Two of these join the front and rear spars of a drone's centre frame into a closed ring. Measure along the beam from the axis of the first dowel. Steel dowels of 9.97 mm cross it level at 0, 38, 302 and 342 mm, at mid-height. At full thrust each bears on it with up to 2.3 kN, up or down. The spars' lugs, 6 mm thick, touch its inner face. On the outer face an angle that carries half of a hopper with 15 kg of seed is held by 4.8 mm blind rivets at 100, 163 and 226 mm, also at mid-height.

The beam lies in pockets 21 mm wide and 41 mm high. A lead window in the front spar begins 13 mm ahead of the first dowel and must stay open. Power leads run inside the beam, above and below the dowels, and need ways of at least 13 x 11 mm. A nylon liner in each end keeps them off the sawn edges; its flange stands 1.5 mm out. It works in rain and mud. We need 60 a year.

A closed section that also carries leads points to rectangular tube. I take 20 x 40 mm in 6061-T6, which leaves 0.5 mm all round in the pockets, and saw it to 362 mm, so 10 mm stand beyond each outer dowel and the window stays clear.

The dowels set the wall. The lugs load the dowels 4.5 mm beyond the middle of the inner wall, and the walls' middles are 17 mm apart, so by leverage the inner wall takes up to 2.3 kN x 21.5/17 = 2.9 kN. A 3 mm wall then sees 2,900/(3 x 10) = 97 MPa of bearing. I estimate about 210 MPa of tension at the edges of the holes. A 1.5 mm wall would double that, past the alloy's yield of about 270 MPa. Inside remain 14 x 34 mm, so the leads have 14 x 12 mm above and below each dowel.

The four dowel holes are reamed to 10 mm through both walls in a drill jig, since their fit decides how stiff the ring is. The three rivet holes are 4.9 mm and go through the outer wall only.

The part in CadQuery (millimetres):

```python
"""Side beam. y runs along it to the rear, with the first dowel's axis at y = -148; +x is its outer side."""

import cadquery as cq

RIVET_PLAY = 0.1  # ISO 15983: a blind rivet's hole is 0.1 to 0.2 wider than its shank, which swells as it is set
BEAM = (20, 40)
BEAM_WALL = 3
BEAM_R = 1
BEAM_Y = (-158, 204)
BEAM_BOLTS = (-148, -110, 154, 194)
BEAM_SLEEVE = (10, 5.3)
TANK_RIVETS = (-48, 15, 78)
TANK_RIVET_D = 4.8
TANK_RIVET_HOLE = round(TANK_RIVET_D + RIVET_PLAY, 1)

length = BEAM_Y[1] - BEAM_Y[0]
rear = cq.Workplane("XZ", origin=(0, BEAM_Y[1], 0))

bore = rear.rect(*(size - 2 * BEAM_WALL for size in BEAM)).extrude(length)
bolt_holes = (
    cq.Workplane("YZ")
    .pushPoints([(y, 0) for y in BEAM_BOLTS])
    .circle(BEAM_SLEEVE[0] / 2)
    .extrude(BEAM[0], both=True)
)
# The rivet holes pass through the outer wall only
rivet_holes = (
    cq.Workplane("YZ")
    .pushPoints([(y, 0) for y in TANK_RIVETS])
    .circle(TANK_RIVET_HOLE / 2)
    .extrude(BEAM[0])
)

beam = (
    rear.rect(*BEAM)
    .extrude(length)
    .edges("|Y")
    .fillet(BEAM_R)
    .cut(bore)
    .cut(bolt_holes)
    .cut(rivet_holes)
)

result = beam
```
